Inside the rear cap of a stepper motor, soldered wire ends face a bare or thinly painted aluminium floor. If a strand stands up, it must not find metal. Please design something that insulates that floor.

The floor is a flat ring around the bearing boss. Its flat part begins 19.2 mm from the axis and ends at an octagon whose sides are 24.9 mm from the axis, with corners rounded to about 0.7 mm. Beyond both edges the casting curves up with a radius of 0.8 mm, except at the notch for the leads, where the floor runs on outwards, 11 mm wide. The lacing round the leads comes within 2.1 mm of the floor and should stay clear. The part has to stay put without help from its neighbours, at up to 130 °C. We build 100,000 motors a year, with one in each.

With 2.1 mm between floor and lacing, a thin film is enough, and a moulded tray would only use up room. I take self-adhesive polyester film, 0.25 mm thick, which leaves 1.85 mm free. The adhesive holds it over its whole face, so it needs no clips or holes. Film and adhesive must both be rated for 130 °C; that calls for an acrylic adhesive, as the common rubber-based ones soften well below that.

The shape follows the flat part of the floor and stays just inside it: an octagon with sides 24.8 mm from the axis and 2 mm corners, and a 38.8 mm hole round the boss. That leaves 0.1 mm outside and 0.2 mm inside before the casting's curved roots, where a stiff film would lift. A steel-rule die cuts it from the roll in one stroke. Its sides are all alike, so the assembler can lay it in any of eight positions. Such a die holds only about 0.2 mm, and by eye the film can land 0.9 mm off before a wall stops it, so it has to be laid with a tool centred on the boss. The tool must also be kept square by the cavity's sides, as a turn of 2° alone takes the film's corners 0.2 mm onto the outer root. An edge that still runs 0.2 mm onto a root rises by 0.2² / (2 × 0.8) = 0.025 mm, which the adhesive takes up.

The model, in FreeCAD:

```python
"""Insulating cover. A ring of self-adhesive film on the rear cap's floor, over the solder joints"""

import math

import FreeCAD as App
import Part
from FreeCAD import Vector

POLES = 8
FILM = 0.25
COVER_FLAT, COVER_BORE = 24.8, 38.8
POLE_PITCH = 360 / POLES


def octagon(flat):
    """An octagon whose sides lie square to the poles, `flat` from the axis."""
    corner = flat / math.cos(math.radians(POLE_PITCH / 2))
    angles = [math.radians((i + 0.5) * POLE_PITCH) for i in range(POLES)]
    points = [Vector(corner * math.cos(a), corner * math.sin(a), 0) for a in angles]
    return Part.Face(Part.makePolygon(points + points[:1]))


cover = octagon(COVER_FLAT).extrude(Vector(0, 0, FILM))
upright = [e for e in cover.Edges if e.BoundBox.ZLength > FILM / 2]
cover = cover.makeFillet(2, upright)
cover = cover.cut(Part.makeCylinder(COVER_BORE / 2, FILM + 2, Vector(0, 0, -1)))

result = cover
Part.show(result)
```
